I need the beam between shoulder and elbow of a lifting exoskeleton. Measure from the crossing of the shoulder axes, x forward, y sideways, z up, arm hanging.

Two shoulder cheeks lie against its front and rear, 56 mm apart. Each has M8 clearance holes at z = -62 and -84 on the centre line, and 8 mm dowel holes at z = -73, y = ±12. Two elbow cheeks lie against its sides, 42 mm apart, with M8 holes at (x, z) = (-12, -214) and (12, -238) and dowel holes at (16, -211) and (-16, -241). Two cover halves screw to the sides with M4 at (-20, -125) and (20, -180). Stay between z = -40 and -260.

The hand holds 30 kg up to 776 mm from the shoulder, and a jammed elbow can put 380 N·m into the beam. It should be light. Six a year, the same for left and right if you can.

The two pairs of cheeks sit at right angles, so the beam is a rectangular block of 56 × 42 mm, from z = -48 to -250. It is milled from 7075-T6 from both sides, drilled in its edges and anodised. A tube would need two fitted end blocks to take the same screws.

One window runs through it sideways. Its walls are 15 mm thick where the cover's M4 screws go in and 8 mm elsewhere. Even with 8 mm on both sides the section modulus is about 13,950 mm³, so a jammed elbow's 380 N·m adds 27 MPa of overall bending. The 30 kg load bends each wall locally by 147 N × 50 mm / 448 mm³ = 16 MPa more.

The dowels carry the joint moments. Their holes are reamed 0.03 mm under size, so the hardened dowels stay in the beam when a cheek comes off. The elbow's M8 threads run right through and serve both cheeks. Cover threads are on both sides, so the beam fits either arm.

CAD program (CadQuery, mm):

```python
"""Upper arm."""

import cadquery as cq

PITCH = {2.5: 0.45, 3: 0.5, 4: 0.7, 5: 0.8, 6: 1, 8: 1.25, 10: 1.5, 12: 1.75}
DOWEL_GRIP = 0.03  # the piece that keeps a hardened dowel is reamed so much under size, the one that comes off it H7
LARGE = dict(name="Large", number="32004", bore=20, outer=42, width=15, cup=12, hub=54, wide=54, cheek=16, head=3, thread=17, nut=(28, 5), shim=0.5)
SMALL = dict(name="Small", number="30202", bore=15, outer=35, width=11.75, cup=10, hub=44, wide=40, cheek=10, head=6, thread=12, nut=(22, 4), shim=0.5)
PROUD = 1
FORK = LARGE["wide"] / 2 + PROUD
SMALL_FORK = SMALL["wide"] / 2 + PROUD
DOWEL = 8
SWING_SCREWS, ELBOW_SCREWS = (-62, -84), [(-12, -214), (12, -238)]
SWING_DOWELS = [(-12, -73), (12, -73)]
ELBOW_DOWELS = [(16, -211), (-16, -241)]
ARM_WINDOW = [(-13, -98), (-13, -134), (-20, -150), (-20, -198), (13, -198), (13, -171), (20, -155), (20, -98)]
SLEEVE_SCREWS = [(-20, -125), (20, -180)]
BOTH = (1, -1)


def hole(at, into, section):
    tool = cq.Workplane("XZ").polyline(section).close().revolve(360, (0, 0, 0), (0, 1, 0))
    return cq.Workplane(obj=tool.val().moved(cq.Plane(origin=at, normal=into).location))


def reamed(at, into, d, depth):
    return hole(at, into, [(0, 0), (d / 2 + 0.3, 0), (d / 2, 0.3), (d / 2, depth), (0, depth)])


def tapped(at, into, d, depth, through=False):
    pitch = PITCH[d]
    pilot, drill_depth = round(d - pitch + 0.01, 1), depth + (0 if through else 2 * pitch)
    floor = [(0, depth)] if through else [(pilot / 2, depth), (pilot / 2, drill_depth), (0, drill_depth + 0.3 * pilot)]
    return hole(at, into, [(0, 0), (d / 2, 0), (d / 2, depth), *floor])


window = cq.Workplane("XZ").polyline(ARM_WINDOW).close().extrude(SMALL_FORK, both=True).edges("|Y").fillet(9)
arm = (
    cq.Workplane("XY", origin=(0, 0, -149))
    .box(2 * FORK, 2 * SMALL_FORK, 202)
    .edges("|Y")
    .fillet(3)
    .cut(window)
)

for s in BOTH:
    for z in SWING_SCREWS:
        arm = arm.cut(tapped((s * FORK, 0, z), (-s, 0, 0), 8, 17))
    for x, z in SLEEVE_SCREWS:
        arm = arm.cut(tapped((x, s * SMALL_FORK, z), (0, -s, 0), 4, 11))

for y, z in SWING_DOWELS:
    arm = arm.cut(reamed((FORK, y, z), (-1, 0, 0), DOWEL - DOWEL_GRIP, 2 * FORK))
for x, z in ELBOW_DOWELS:
    arm = arm.cut(reamed((x, SMALL_FORK, z), (0, -1, 0), DOWEL - DOWEL_GRIP, 2 * SMALL_FORK))
for x, z in ELBOW_SCREWS:
    arm = arm.cut(tapped((x, SMALL_FORK, z), (0, -1, 0), 8, 2 * SMALL_FORK, through=True))

result = arm
```
